Wanted: the seal between a camera head's cheek and its bolted cover. Behind the cover are a belt drive or wiring, which must stay dry at 10 m of water.

The pan axis is the datum. The cheek's flat is 57 mm wide, has a round front of radius 28.7 about the axis, and runs 70 back. The cover's recess is 31 wide, with a round front of radius 15.5; it reaches 67.5 back and has rear corners of radius 4.5. The cover itself ends 69.8 back. Four M2.5 screws clamp it, 21 to each side, at 6 and 57 behind the axis.

Nothing may stick out of the joint, where it would catch dirt, or stand into the recess, where parts move. The surfaces are milled flat. There are two in each crawler, so 60 a year.

Both faces are flat and milled, so a thin sheet is enough. I choose 0.5 mm NBR. Solid rubber can only give way sideways, and a sheet so thin and wide hardly does: four M2.5 screws at about 1 kN each press its 2640 mm² with 1.5 MPa on average, fifteen times the water's 0.1, and squeeze it by a few hundredths of a millimetre at most. So it stays within the joint, and the cover stands about 0.5 off the cheek; the screws must not be forced to close that gap further. A thicker sheet would bulge more between only four screws. At 60 a year it is cut by laser, without a die.

The inner edge follows the cover's recess exactly. The outer edge has a radius of 28 and ends 69.5 back, so it stays 0.7 mm inside the cheek's rounded edge and 0.3 inside the cover's end.

The screw holes are 2.9 mm. Between them and the recess 4 mm of rubber remain, so the seal runs unbroken inside the screws, and water that creeps along a thread stays outside.

The weak place is the rear edge, where the recess leaves a strip only 2 mm wide. The immersion test must prove it.

The model, in build123d:

```python
"""Cheek gasket."""

from math import dist, radians, tan
from typing import NamedTuple
from build123d import *

Z = (0, 0, 1)
BOTH = (-1, 1)
COARSE = {2: 0.4, 2.5: 0.45, 3: 0.5, 4: 0.7, 5: 0.8, 6: 1, 8: 1.25}  # ISO 261
CLEAR = {2: 2.4, 2.5: 2.9, 3: 3.4, 4: 4.5, 5: 5.5, 6: 6.6, 8: 9}  # ISO 273, medium
SINK = 2.24  # ISO 10642 head, in diameters
POINT = 0.5 / tan(radians(70))  # length of a 140 deg drill point, in diameters


class Holes(NamedTuple):
    """Like holes. kind: drill, tap, ream or flat (flat-bottomed); sink: a 90 deg mouth; counter: (across, deep)."""
    name: str
    at: list
    along: tuple
    d: float
    depth: float
    kind: str = "drill"
    through: bool = False
    sink: float = 0
    counter: tuple = ()
    fine: float = 0

    @property
    def pitch(self):
        return self.fine or COARSE[self.d]

    @property
    def core(self):
        return round(self.d - self.pitch, 2)

    @property
    def core_depth(self):
        return self.depth + 2 * self.pitch


def clearance(name, at, along, screw, depth, sunk=False, counter=()):
    return Holes(name, at, along, CLEAR[screw], depth, through=True, sink=round(SINK * screw, 2) * sunk, counter=counter)


def level(points, z):
    return [(p[0], p[1], z) for p in points]


COVER_BACK = -70
CHEEK_SCREWS = [(e * 21, z) for e in BOTH for z in (-57, -6)]
GASKET_T = 0.5
BAY_HALF = 15.5
BAY_BACK = COVER_BACK + 2.5
BAY_R = 4.5


def corners(profile):
    """A turned outline of (diameter, z, chamfer) as (radius, z) points, with its chamfers cut."""
    points, out = [(p[0] / 2, p[1]) for p in profile], []
    for k, (p, given) in enumerate(zip(points, profile)):
        if len(given) == 2:
            out.append(p)
            continue
        for q in (points[k - 1], points[(k + 1) % len(points)]):
            out.append(tuple(a + (b - a) * given[2] / dist(p, q) for a, b in zip(p, q)))
    return out


def flat(points, plane=Plane.XY, r=0):
    """A sketch of a polygon, with corners of radius r."""
    area = sum(a[0] * b[1] - a[1] * b[0] for a, b in zip(points, [*points[1:], points[0]]))
    with BuildSketch(plane) as sketch:
        Polygon(*(points if area > 0 else points[::-1]), align=None)
        if r:
            fillet(sketch.vertices(), r)
    return sketch.sketch


def drill(groups):
    """Cuts holes. Threads stand at their major diameter, over the tap drill's deeper hole."""
    for h in groups:
        d, depth, mouth = h.d, h.depth, max(h.sink, h.counter[0] if h.counter else h.d)
        side = [(0, 0), (mouth, 0)]
        if h.sink:
            side += [(d, (h.sink - d) / 2)]
        if h.counter:
            side += [(mouth, h.counter[1]), (d, h.counter[1])]
        side += [(d, depth)]
        if h.kind == "tap" and not h.through:
            d, depth = h.core, h.core_depth
            side += [(d, h.depth), (d, depth)]
        pointed = not h.through and (h.kind in ("drill", "tap") or h.kind == "ream" and d < 12)
        tool = Solid.revolve(flat(corners([*side, (0, depth + POINT * d * pointed)]), Plane.XZ).face(), 360, Axis.Z)
        with Locations(*(Plane(p, z_dir=h.along) for p in h.at)):
            add(tool, mode=Mode.SUBTRACT)


def tongue(half, back, r=0):
    """A plan with a round front about the pan axis and a square back."""
    with BuildSketch() as plan:
        Circle(half)
        Rectangle(2 * half, -back, align=(Align.CENTER, Align.MAX))
        if r:
            fillet(plan.vertices().group_by(Axis.Y)[0], r)
    return plan.sketch


with BuildPart() as gasket:
    extrude(tongue(28, COVER_BACK + 0.5), GASKET_T)
    extrude(tongue(BAY_HALF, BAY_BACK, BAY_R), GASKET_T, mode=Mode.SUBTRACT)
    drill([clearance("cheek screws", level(CHEEK_SCREWS, 0), Z, 2.5, GASKET_T)])

result = gasket.part
```
